- One pole of one rotor row in a small wind generator; 20 stand side by side in each of two rows.
- From the shaft axis: steel seat at 41.6 mm radius, stator bore at 46 mm radius. The seat is 24 mm long.
- Locating ribs on the seat, 1 mm high, leave a 12.1 mm wide place for each pole.
- It must stay on at 1500 rpm; braking adds 25 N m shared by all 40.
- It must drive strong flux across the air gap and survive short-circuit currents in the winding while warm.
- Damp air can reach it.
- The rotor can be magnetised as a whole.
- 400,000 a year, so one shape for north and south.

A strong field in little room points to sintered NdFeB, in an SH grade that keeps its magnetism when warm and under short-circuit current. Nickel plating protects it from damp.

The section is a plain arc with parallel sides, 11.8 mm wide, which presses and grinds easily and drops between the ribs with 0.3 mm of play. The outer face has a radius of 45.2 mm and leaves a 0.8 mm air gap. At 3.5 mm thick, the magnet is more than four times as thick as the gap it drives flux across. The inner face, at 41.7 mm, leaves 0.1 mm for glue.

Its length is 23.8 mm, just inside the seat. One piece weighs about 7.4 g and pulls outward with 8 N at 1500 rpm. Over 280 mm² of glue that is 0.03 MPa. North and south are the same part, since it is magnetised on the rotor.

The part in build123d (millimetres):

```python
"""Magnet."""

from build123d import *

STATOR_BORE = 92
STACK = 48
CORE_Z = STACK / 2
AIR_GAP = 0.8
MAGNET_T = 3.5
MAGNET_W = 11.8
MAGNET_L = 23.8
MAGNET_R = STATOR_BORE / 2 - AIR_GAP

with BuildPart() as magnet:
    with BuildSketch(Plane.XY.offset(CORE_Z / 2)):
        Circle(MAGNET_R)
        Circle(MAGNET_R - MAGNET_T, mode=Mode.SUBTRACT)
        Rectangle(2 * MAGNET_R, MAGNET_W, align=(Align.MIN, Align.CENTER), mode=Mode.INTERSECT)
    extrude(amount=MAGNET_L / 2, both=True)

result = magnet.part
```
